- Closes the oil holes of a robot's gear housings; opened only for service.
- Datum: the flat seat round the hole, which is threaded M8 × 1.
- A copper ring, 12 mm outside and 1 mm thick, lies between seat and plug.
- In the tightest place the seat lies in a pocket 14 mm across, 6 mm below the housing's outer face, and a turning shaft passes 8 mm below the seat.
- Nothing may stand out past that outer face.
- Oil inside at no great pressure, water jets outside.
- 1,800 a year.

The tightest place sets all the lengths. From the seat there are 8 mm to a turning shaft, so the shank is 8 mm long under the head. The copper ring takes 1 mm of that, the tip ends 7 mm below the seat, and 1 mm stays free.

The head is 12 mm across, which covers the ring and leaves 1 mm all round in the pocket. It is 3 mm high; with the ring that makes 4 mm, so it lies 2 mm below the outer face.

A spanner could not get into the pocket, so the head has a 4 mm hexagon socket, 3 mm deep. Under the head a neck of 6.5 mm diameter and 1.5 mm length lets the thread finish before the ring, so the head pulls down flat on the copper.

Steel takes the tightening, and zinc keeps off the rust. The plug is round but for its socket, so it is turned from bar, and it is bought as a DIN 908 screw plug.

CAD program (FreeCAD, mm):

```python
"""Oil plug. z = 0 is the underside of its head, which the copper ring holds 1 mm above the seat; z points out of the housing."""

import math

import FreeCAD as App
import Part
from FreeCAD import Vector

CHAMFER = 0.5
NECK_CHAMFER = 0.3  # on the narrow shoulder above the thread


def section():
    """Half section of the turned piece, with its outside corners broken."""
    points = [
        (0, -8),
        (4 - CHAMFER, -8),
        (4, -8 + CHAMFER),
        (4, -1.5 - NECK_CHAMFER),
        (4 - NECK_CHAMFER, -1.5),
        (3.25, -1.5),
        (3.25, 0),
        (6 - CHAMFER, 0),
        (6, CHAMFER),
        (6, 3 - CHAMFER),
        (6 - CHAMFER, 3),
        (0, 3),
    ]
    corners = [Vector(r, 0, z) for r, z in points]
    return Part.Face(Part.makePolygon(corners + corners[:1]))


def hexagon_socket(across, top, depth):
    radius = across / 2 / math.cos(math.radians(30))
    corners = [
        Vector(radius * math.cos(math.radians(a)), radius * math.sin(math.radians(a)), top)
        for a in range(0, 360, 60)
    ]
    socket = Part.Face(Part.makePolygon(corners + corners[:1]))
    return socket.extrude(Vector(0, 0, -depth))


plug = section().revolve(Vector(0, 0, 0), Vector(0, 0, 1), 360)
plug = plug.cut(hexagon_socket(4, 3, 3))

result = plug
Part.show(result)
```
